The wrist of a palletizing robot hangs in a fork on this shaft. Distances run inward from the outer face of the near cheek.

The near cheek has a 30 mm bore, 22 mm long, and six M4 threads on a 59 mm circle in its face. Two taper roller bearings with 25 mm bores sit in the link between the cheeks. Their inner rings occupy 35 to 50 and 60 to 75 mm. A 30 mm lip seal runs just outside the first. Beyond 75 mm a separate sleeve in the far cheek supports the shaft, and one M8 screw there draws sleeve and shaft together to clamp the inner rings.

Loads: 1.7 kN across the middle, plus a tilting couple of 155 N m. The shaft must not turn in the fork. It goes in from the near side. 300 a year.

The shaft goes in from the near side, so its diameters step down inward. A land of 29.97 mm fits the near cheek and also carries the seal's lip. At 35 mm it steps to a ground 25.015 mm journal, a light press in the inner rings. That step is the shoulder against which the rings are clamped.

The journal runs on to 95 mm, which puts 20 mm of it inside the far sleeve. An M8 thread 18 mm deep in its end takes the clamping screw.

The couple and the cross load together bend the journal at the bearings by about 72 N m, or 72,000 / 1,534 = 47 MPa. I choose 42CrMo4 for the press fits and the reversing load.

At the near end a flange 68 mm across and 5 mm thick takes six M4 screws, which stop the shaft from turning. Shaft and flange are turned from one bar.

CAD program (build123d, mm):

```python
"""Wrist shaft. z = 0 is the outer face of the near cheek, and inward is -z; CHEEK_FACE, BEARING_SPAN and WRIST_SHAFT_END are measured from the middle of the fork, 55 mm further in."""

import math
from typing import NamedTuple
from build123d import *

class Holes(NamedTuple):
    """Holes along z: their centres, their diameter or thread, the level of the mouth and that at which the full size ends."""
    at: tuple
    d: float
    top: float
    end: float
    through: bool = False


def polar(radius, angle, about=(0, 0)):
    return (about[0] + radius * math.cos(math.radians(angle)), about[1] + radius * math.sin(math.radians(angle)))


def ring(circle, count, start=0, about=(0, 0)):
    return tuple(polar(circle / 2, start + 360 * k / count, about) for k in range(count))


CENTRE = ((0, 0),)
FIT = 0.03  # comes off a spigot
PITCH = {3: 0.5, 4: 0.7, 5: 0.8, 6: 1, 8: 1.25, 10: 1.5, 12: 1.75, 14: 2, 20: 1.5, 25: 1.5, 40: 1.5}
CLEAR = {3: 3.4, 4: 4.5, 5: 5.5, 6: 6.6, 8: 9, 10: 11, 12: 13.5}
RUN_OUT = 2.5  # pitches drilled under a blind thread
BEARING_BORE = 25
BEARING_WIDTH = 15
SPACER = 10
SEAL_LAND_D = 30
JOURNAL_D = BEARING_BORE + 0.015
BEARING_SPAN = SPACER / 2 + BEARING_WIDTH
CHEEK_FACE = 55
WRIST_CAP_D = 68
WRIST_CAP = 5
WRIST_SHAFT_END = -40
WRIST_SHAFT_TAPS = Holes(ring(59, 6), 4, CHEEK_FACE, CHEEK_FACE - 9)
WRIST_SHAFT_HOLES, WRIST_END_TAP = Holes(WRIST_SHAFT_TAPS.at, CLEAR[4], WRIST_CAP, 0, True), Holes(CENTRE, 8, WRIST_SHAFT_END - CHEEK_FACE, WRIST_SHAFT_END - CHEEK_FACE + 18)


def chamfered(corners):
    """Corners (r, z) of a turned profile; (r, z, c) is chamfered by c."""
    points = []
    for k, corner in enumerate(corners):
        if len(corner) > 2 and corner[2]:
            for other in (corners[k - 1], corners[k + 1 - len(corners)]):
                share = corner[2] / math.dist(corner[:2], other[:2])
                points.append(tuple(a + (b - a) * share for a, b in zip(corner[:2], other)))
        else:
            points.append(corner[:2])
    return points


def section(*corners):
    """The half section of a turned piece, to be revolved about z."""
    return Face(Wire.make_polygon([(r, 0, z) for r, z in chamfered(corners)]))


def cut_holes(holes, corners, frame):
    """Takes a profile (r, depth) away at each centre."""
    way = math.copysign(1, holes.end - holes.top)
    tool = Solid.revolve(section(*[(r, holes.top + way * depth) for r, depth in corners]), 360, Axis.Z)
    add([frame * Pos(at) * tool for at in holes.at], mode=Mode.SUBTRACT)


def point(d):
    """The length of a drill's point."""
    return d / 2 / math.tan(math.radians(70))


def drill(holes, frame=Location()):
    r, depth = holes.d / 2, abs(holes.end - holes.top) + holes.through / 2
    cut_holes(holes, [(0, -0.2), (r, -0.2), (r, depth), (0, depth + point(holes.d))], frame)


def tap(holes, frame=Location(), pitch=None):
    """Tapped holes, with the core hole that goes on under a blind thread."""
    pitch = pitch or PITCH[holes.d]
    r, core, depth = holes.d / 2, holes.d - pitch, abs(holes.end - holes.top)
    under = [(r, depth + 0.5), (0, depth + 0.5)] if holes.through else [(r, depth), (core / 2, depth), (core / 2, depth + RUN_OUT * pitch), (0, depth + RUN_OUT * pitch + point(core))]
    cut_holes(holes, [(0, -0.2), (r, -0.2), *under], frame)


def wrist_shaft_profile():
    land, journal, step, end = (SEAL_LAND_D - FIT) / 2, JOURNAL_D / 2, BEARING_SPAN - CHEEK_FACE, WRIST_SHAFT_END - CHEEK_FACE
    return ((0, end), (journal, end, 1), (journal, step), (land, step, 0.5), (land, 0), (WRIST_CAP_D / 2, 0), (WRIST_CAP_D / 2, WRIST_CAP, 0.5), (0, WRIST_CAP))


with BuildPart() as shaft:
    revolve(section(*wrist_shaft_profile()))
    drill(WRIST_SHAFT_HOLES)
    tap(WRIST_END_TAP)

result = shaft.part
```
